Design the beam of a belt-driven linear axis; we need 600 a year. Heights are from its underside, widths from its centre line.

- It spans 465 mm between two end blocks. Each is held by four M4 screws at ±7.5, heights 5.2 and 23, reaching 10 mm in.
- It holds two hardened 6 mm shafts at ±18, height 35. Rollers run on their outer sides and need everything else beyond ±19.5 free from height 29 to 41.
- The belt returns inside, 18 mm wide, at heights 10.9 to 14.6.
- Belt clamps 22 mm wide travel along the top, down to height 28.7.
- Supports 320 mm apart grip it between cheeks 45.1 mm apart, with M5 hammer nuts for 6 mm slots at height 9.

The carriage can twist it with 24.5 N m at mid-span. Workshop dust, indoors.

Twist governs, so the middle of the section is a closed box with 2 mm walls and a 3 mm deck. Its torsion constant is about 46,000 mm⁴; slit open, the same walls would give about 500. The belt returns inside it.

The section is constant over 465 mm, so it is extruded in 6063-T6, which fills thin walls well. The sides are milled from 45.6 to 45 mm to fit the cheeks.

Each shaft lies in a ridge. The groove is extruded at 6.2 mm, so the shaft slides in from the end, and the lips are then rolled onto it. They reach 1 mm past the shaft's centre and leave a mouth of about 5.6 mm, so the shaft cannot come out sideways.

A track 23.4 mm wide gives the belt clamps 0.7 mm a side. The four screw ports are part of the section and open only into the box, so its outer walls stay whole. They need only tapping, 12 mm deep.

CAD program (FreeCAD, mm):

```python
"""Profile."""

import math

import FreeCAD as App
import Part
from FreeCAD import Vector

RAIL_L, RAIL_W, RAIL_WALL = 465, 45, 1.5
RAIL_SOLE, RAIL_WEB, RAIL_DECK = 2, 2, 3  # the closed box under the ridges that carries the roll
SKIM = 0.3  # milled off each extruded side, to fit the supports' cheeks
SHOULDER_Z, NECK_Y = 24, 18  # the side steps in under the rollers
GUIDE_Y, GUIDE_Z = 18, 35
GUIDE_D = 6  # h6, for SG66 rollers
GUIDE_GRIP = 0.02  # the groove is drawn with its lips rolled onto the shaft; the die makes it 6.2
RIDGE_R, RIDGE_TIP_Y = 5, 19
LEDGE_Z, TRACK_Z = 33, 27.5  # sunk track under the belt clamps
TRACK_W = 23.4  # to pass the belt clamps
SLOT_Z, SLOT_W, SLOT_LIP, SLOT_ROOM, SLOT_DEEP = 9, 6.2, 1.6, 10.8, 6.2  # slot 6, for hammer nuts
PORT_Y, PORT_LOW_Z, PORT_HIGH_Z = 7.5, 5.2, 23  # M4 screw ports
PORT_D, PORT_BOSS, PORT_SLIT, PORT_THREAD = 3.3, 7, 2, 12
BLOCK_H = 46
BOTH = (1, -1)


def prism(corners):
    """A bar along the rail, from the (y, z, corner radius) of its outline."""
    points = [Vector(-RAIL_L / 2, y, z) for y, z, r in corners]
    bends = []
    for i, (y, z, r) in enumerate(corners):
        p = points[i]
        if r == 0:
            bends.append((p, p, p))
            continue
        a = (points[i - 1] - p).normalize()
        b = (points[(i + 1) % len(points)] - p).normalize()
        half = a.getAngle(b) / 2
        reach = r / math.tan(half)
        middle = p + (a + b).normalize() * (r / math.sin(half) - r)
        bends.append((p + a * reach, middle, p + b * reach))
    edges = []
    for i, (start, middle, end) in enumerate(bends):
        last = bends[i - 1][2]
        if (start - last).Length > 1e-6:
            edges.append(Part.LineSegment(last, start).toShape())
        if corners[i][2] > 0:
            edges.append(Part.Arc(start, middle, end).toShape())
    return Part.Face(Part.Wire(edges)).extrude(Vector(RAIL_L, 0, 0))


def both_sides(half):
    """Close a half outline, listed from bottom to top, with its mirror image."""
    return half + [(-y, z, r) for y, z, r in reversed(half)]


def bore(d, x, y, z, length, mouth):
    """A round bar along x, its seam turned from +z to the open side of the bore."""
    bar = Part.makeCylinder(d / 2, length, Vector(x, y, z), Vector(1, 0, 0))
    return bar.rotated(Vector(x, y, z), Vector(1, 0, 0), mouth)


def profile_section(groove):
    """The extrusion, across the module: two ridges that hold the shafts, two side slots, a box for the belt's return, and a cell over each slot."""
    side, floor = RAIL_W / 2, RAIL_W / 2 - SLOT_DEEP
    slot_roof, web, deck = SLOT_Z + SLOT_ROOM / 2 + RAIL_WALL, floor - RAIL_WEB, TRACK_Z - RAIL_DECK
    boss = PORT_BOSS / 2

    section = prism(both_sides([
        (side + SKIM, 0, 0.6),
        (side + SKIM, SHOULDER_Z, 0.6),
        (NECK_Y, SHOULDER_Z + 1.5, 0.6),
        (NECK_Y, GUIDE_Z - RIDGE_R - 1, 0.6),
        (RIDGE_TIP_Y, GUIDE_Z - RIDGE_R, 0.6),
        (RIDGE_TIP_Y, GUIDE_Z + RIDGE_R, 0.6),
        (GUIDE_Y - RIDGE_R, GUIDE_Z + RIDGE_R, RIDGE_R),
        (GUIDE_Y - RIDGE_R, LEDGE_Z, 0.6),
        (TRACK_W / 2, LEDGE_Z, 0.6),
        (TRACK_W / 2, TRACK_Z, 0.6),
    ]))

    # the box, with the bosses of the screw ports left standing
    hollow = prism(both_sides([
        (PORT_Y - boss, RAIL_SOLE, 0),
        (PORT_Y - boss, PORT_LOW_Z + boss, boss),
        (PORT_Y + boss, PORT_LOW_Z + boss, boss),
        (PORT_Y + boss, RAIL_SOLE, 0),
        (web, RAIL_SOLE, 1.5),
        (web, deck, 1.5),
        (PORT_Y + boss, deck, 0),
        (PORT_Y + boss, PORT_HIGH_Z - boss, boss),
        (PORT_Y - boss, PORT_HIGH_Z - boss, boss),
        (PORT_Y - boss, deck, 0),
    ]))
    section = section.cut(hollow)

    for s in BOTH:
        cell = prism([
            (s * floor, slot_roof, 1.5),
            (s * (side - RAIL_WALL), slot_roof, 1.5),
            (s * (side - RAIL_WALL), SHOULDER_Z - 1.2, 1.5),
            (s * floor, SHOULDER_Z + 0.2, 1.5),
        ])
        section = section.cut(cell)
        section = section.cut(bore(groove, -RAIL_L / 2, s * GUIDE_Y, GUIDE_Z, RAIL_L, -90 * s))

        low, high = SLOT_Z - SLOT_ROOM / 2, SLOT_Z + SLOT_ROOM / 2
        slot = prism([
            (s * floor, low, 0.4),
            (s * (side - SLOT_LIP), low, 0.4),
            (s * (side - SLOT_LIP), SLOT_Z - SLOT_W / 2, 0),
            (s * (side + SKIM), SLOT_Z - SLOT_W / 2, 0),
            (s * (side + SKIM), SLOT_Z + SLOT_W / 2, 0),
            (s * (side - SLOT_LIP), SLOT_Z + SLOT_W / 2, 0),
            (s * (side - SLOT_LIP), high, 0.4),
            (s * floor, high, 0.4),
        ])
        section = section.cut(slot)

        for z, slit_z, mouth in ((PORT_LOW_Z, PORT_LOW_Z, 0), (PORT_HIGH_Z, PORT_HIGH_Z - PORT_BOSS, 180)):
            section = section.cut(bore(PORT_D, -RAIL_L / 2, s * PORT_Y, z, RAIL_L, mouth))
            slit = Part.makeBox(RAIL_L, PORT_SLIT, PORT_BOSS,
                                Vector(-RAIL_L / 2, s * PORT_Y - PORT_SLIT / 2, slit_z))
            section = section.cut(slit)
    return section


PORTS = [(s * PORT_Y, z, mouth) for z, mouth in ((PORT_LOW_Z, 0), (PORT_HIGH_Z, 180)) for s in BOTH]
groove = GUIDE_D - GUIDE_GRIP

profile = profile_section(groove)
profile = profile.common(Part.makeBox(RAIL_L, RAIL_W, 2 * BLOCK_H, Vector(-RAIL_L / 2, -RAIL_W / 2, -BLOCK_H)))
for end in BOTH:
    for y, z, mouth in PORTS:
        profile = profile.cut(bore(4, end * RAIL_L / 2 - PORT_THREAD, y, z, 2 * PORT_THREAD, mouth))

result = profile.removeSplitter()
Part.show(result)
```
